Each of a drone's four arms needs a plate that joins the motor and its speed controller to the arm: 400 a year. Datum: rotor axis x = 0, outward positive; y across; the plate's underside is the mounting plane.

- Below: two tube clamps, 28 mm long and 78 mm wide, at x = 0 and -92. M6 screws rise through them at y = 31.5 and -31.5 and stand 9 mm above the plane.
- Above: the motor's foot, 86 mm across, with a 47 mm spigot 3 mm long and four M6 threads on a 68 mm circle, at 45 degrees to the arm.
- Above: the controller, 70 x 72 mm, centred at x = -111, with M4 threads at x = -86 and -136, y = 16 and -16.

The motor lifts with 540 N and turns with up to 38 N m. Every gram at the arm's end counts.

The clamp screws end in this plate, so it is their nut. They stand 9 mm proud; a 10 mm plate in 6061-T6, tapped through, uses all of that, one and a half diameters of M6.

The motor sits straight over the first clamp, so lift passes down without a long lever. A 47.1 mm bore centres the spigot. The four motor screws share the 38 N m as 280 N each.

Motor and controller screws come from below. Two of the controller's lie over a clamp, so all are countersunk flush with the underside.

The outline follows its loads: a 90 mm disc under the motor, 78 mm wide over the clamps, narrowing to 56 mm at the tail. Two windows between the screws take out about 72 g. It is milled from both sides, with 7 mm corners in the windows.

CAD program (CadQuery, mm):

```python
"""Motor plate."""

import math
import cadquery as cq

CLEAR = {3: 3.4, 4: 4.5, 5: 5.5, 6: 6.6, 8: 9, 12: 12.5}  # clearance holes
MOTOR_CLAMP_W = 78
MOTOR_CLAMP_L = 28
MOTOR_BOLT_Y = 31.5
MOTOR_CLAMP_XS = (0, -92)
PLATE_T, PLATE_D, PLATE_TAIL, PLATE_TAIL_W = 10, 90, -144, 56
PLATE_WINDOW = (-60, 26, 54)  # x, length, width
PLATE_TAIL_WINDOW, PLATE_WINDOW_R = (-112, 34, 40), 7
ESC_X = -111
ESC_SCREWS = [(ESC_X + dx, y) for dx in (-25, 25) for y in (-16, 16)]
MOTOR_SPIGOT = 47
MOTOR_PCD = 68
SPIGOT_BORE = MOTOR_SPIGOT + 0.1


def polar(radius, angle):
    return radius * math.cos(math.radians(angle)), radius * math.sin(math.radians(angle))


MOTOR_SCREWS = [polar(MOTOR_PCD / 2, 45 + 90 * k) for k in range(4)]
HOUSING_SCREWS = [(x, y) for x in MOTOR_CLAMP_XS for y in (-MOTOR_BOLT_Y, MOTOR_BOLT_Y)]

shoulder = MOTOR_CLAMP_XS[1] - MOTOR_CLAMP_L / 2
half = [(0, MOTOR_CLAMP_W / 2), (shoulder, MOTOR_CLAMP_W / 2), (PLATE_TAIL, PLATE_TAIL_W / 2)]
tail = cq.Workplane("XY").polyline(half + [(x, -y) for x, y in reversed(half)]).close().extrude(PLATE_T)
plate = (
    cq.Workplane("XY")
    .circle(PLATE_D / 2)
    .extrude(PLATE_T)
    .union(tail)
    .edges("|Z")
    .filter(lambda e: e.Center().x < -10)
    .fillet(8)
)
for x, length, width in (PLATE_WINDOW, PLATE_TAIL_WINDOW):
    window = (
        cq.Workplane("XY")
        .center(x, 0)
        .rect(length, width)
        .extrude(PLATE_T)
        .edges("|Z")
        .fillet(PLATE_WINDOW_R)
    )
    plate = plate.cut(window)
plate = plate.faces(">Z").workplane(origin=(0, 0, 0)).hole(SPIGOT_BORE)
plate = plate.faces(">Z").workplane(origin=(0, 0, 0)).pushPoints(HOUSING_SCREWS).hole(6)
for d, places in ((6, MOTOR_SCREWS), (4, ESC_SCREWS)):  # ISO 10642 heads, flush with the underside
    plate = (
        plate.faces("<Z")
        .workplane(origin=(0, 0, 0))
        .pushPoints(places)
        .cskHole(CLEAR[d], 2.24 * d, 90)
    )

result = plate
```
